A hydraulic cylinder behind the moving platen pushes castings out of the die. We need its piston rod. Distances are in mm, with the ejector drawn back, from the ejector plate's rear face.

- Ejector plate: 40 thick, tapped M36x3. A thin nut, 18 thick, locks the rod on the plate's front.
- Platen: its back is 130 in front of the plate's front, and the plate travels 110 toward it.
- Gland: from 80 to 165 behind the datum, bore 50, with rod seal and wiper. It is slid over the rod's rear end with its seal already in.
- Piston: ductile iron GJS-600, front face 275 behind the datum, 60 long, tapped M36x3. In that face lies an O-ring, in a recess 43 across, which the rod's shoulder has to close. The piston is screwed on last, and the rod must be held against turning meanwhile.

At 140 bar the piston pushes with 133 kN and pulls back with 106 kN, 200,000 times a year, in a hot and dirty foundry. Sixty rods a year will do.

The rod joins piston and ejector plate and has to keep a seal tight in foundry dirt. It is turned from 42CrMo4, ground to run in the 50 mm gland, and hard chromed against wear.

Between its two shoulders it is 275 mm long, and an M36x3 thread stands out at each end. In pushing, the front shoulder bears on the plate with 133 kN / 939 mm² = 142 MPa. The rear shoulder is pressed harder: between the piston's O-ring recess and the shoulder's own taper, only a ring from 43 to 47.92 mm bears, with 133 kN / 351 mm² = 379 MPa. The piston's ductile iron stands that, as it may carry 600 MPa and more under a screw's head. In pulling, the weakest section is the 31.5 mm undercut beside the thread: 106 kN / 779 mm² = 136 MPa.

The front thread is 58 mm long, plate and nut together, and ends flush with the nut. With the ejector fully out, the nut is 130 - 110 - 18 = 2 mm from the platen, so nothing may stand proud.

The rear shoulder is tapered, so that the gland's seal slides over it uncut. A 10 mm cross hole takes a tommy bar while the piston is screwed on. It lies 25 mm behind the plate and never reaches the gland.

The model, in CadQuery:

```python
"""Ejector rod.

It stands upright: z = 0 is the rear shoulder, on the piston, and z = 275 the front one, on the plate's rear face, which is the brief's datum.
EJECTOR_PLATE_X and BRIDGE_X, the plate and the gland without its spigot, are counted from the platen's die face.
"""

import cadquery as cq


def size(span):
    return span[1] - span[0]


RUN = 0.08
EJECTOR_STROKE = 110
EJECTOR_ROD = 50
EJECTOR_THREAD = 36
EJECTOR_SPIGOT = 15
EJECTOR_NUT_H = 18
EJECTOR_PLATE_X = (-440, -400)
BRIDGE_X = (-590, -520)


def revolved(profile):
    """Revolves corners (radius, level) about the axis."""
    return cq.Workplane("XZ").polyline(profile).close().revolve(360, (0, 0), (0, 1))


def relief(d, pitch, shoulder, toward):
    """DIN 76 undercut between a shoulder and the thread that lies toward +1 or -1 of it."""
    return (
        cq.Workplane("XY", origin=(0, 0, shoulder))
        .circle((d + 1) / 2)
        .circle((d - 1.5 * pitch) / 2)
        .extrude(toward * round(2.5 * pitch))
    )


def seal_lead(rod, shoulder=0, toward=1):
    """Eases the shoulder of a rod, over which its seal is pushed."""
    return revolved([((rod - RUN) / 2 - 1, shoulder), (rod / 2 + 1, shoulder), ((rod - RUN) / 2 + 1, shoulder + 6 * toward)])


EJECTOR_PISTON_X = BRIDGE_X[0] - EJECTOR_SPIGOT - EJECTOR_STROKE
EJECTOR_ROD_L = EJECTOR_PLATE_X[0] - EJECTOR_PISTON_X
EJECTOR_ROD_END = EJECTOR_ROD_L + size(EJECTOR_PLATE_X) + EJECTOR_NUT_H


def make_ejector_rod():
    lead = 2
    thread_r = EJECTOR_THREAD / 2
    rod_r = (EJECTOR_ROD - RUN) / 2
    rod = revolved([
        (0, -55),
        (thread_r - lead, -55),
        (thread_r, -55 + lead),
        (thread_r, 0),
        (rod_r, 0),
        (rod_r, EJECTOR_ROD_L),
        (thread_r, EJECTOR_ROD_L),
        (thread_r, EJECTOR_ROD_END - lead),
        (thread_r - lead, EJECTOR_ROD_END),
        (0, EJECTOR_ROD_END),
    ])
    tommy_hole = (
        cq.Workplane("XZ")
        .center(0, EJECTOR_ROD_L - 25)
        .circle(10 / 2)
        .extrude(EJECTOR_ROD, both=True)
    )
    return (
        rod.cut(seal_lead(EJECTOR_ROD))
        .cut(relief(EJECTOR_THREAD, 3, 0, -1))
        .cut(relief(EJECTOR_THREAD, 3, EJECTOR_ROD_L, 1))
        .cut(tommy_hole)  # for a tommy bar
    )


result = make_ejector_rod()
```
